The loader's cross slide is a closed box, and I need its underside. The two side walls are 240 mm high, of 7.94 mm plate, and run the full height; their outer faces are 170 mm apart because guides sit on them. The box is 1,990 mm long, with a thick plate across its front end and a light cover behind.

Two buffer holders are welded beneath it, each with a foot 90 mm long and 40 mm wide. They start 451 mm and 1,536 mm from the front. In a crash one pushes along the slide with 10.4 kN, 20 mm below the surface. The overhanging arm also bends the whole box with about 3 kN·m. Cables lie inside, and no opening is wanted here. Forty a year.

The sides run full height, so this plate goes between them: 170 − 2 × 7.94 = 154.1 mm wide, and 1,990 mm long. The seams then lie along its edges, where they can be welded from outside.

The buffer decides the thickness. Its push acts with a moment of 10.4 kN × 20 mm = 208 N·m, which presses and lifts with roughly 3.5 kN at the two ends of the holder's foot. Across the 154 mm between the sides that bends the plate to about 70 MPa at 7.94 mm. In 4.76 mm plate it would be near 200 MPa, too close to the yield point of S235. The general bending adds only some 7 MPa.

A plain rectangle could be sheared, but the laser gives straight edges for a close weld gap over two metres. The edges are broken by 0.2 mm.

The part in CadQuery (millimetres):

```python
"""Ram floor."""

import cadquery as cq

T8 = 7.94
RAM_W = 170
RAM_L = 1990
RAM_WALL = T8
EDGE_BREAK = 0.2

RAM_INSIDE = RAM_W - 2 * RAM_WALL
thickness = RAM_WALL

result = (
    cq.Workplane("XY")
    .rect(RAM_L, RAM_INSIDE)
    .extrude(thickness)
    .faces("|Z")
    .edges()
    .chamfer(EDGE_BREAK)
)
```
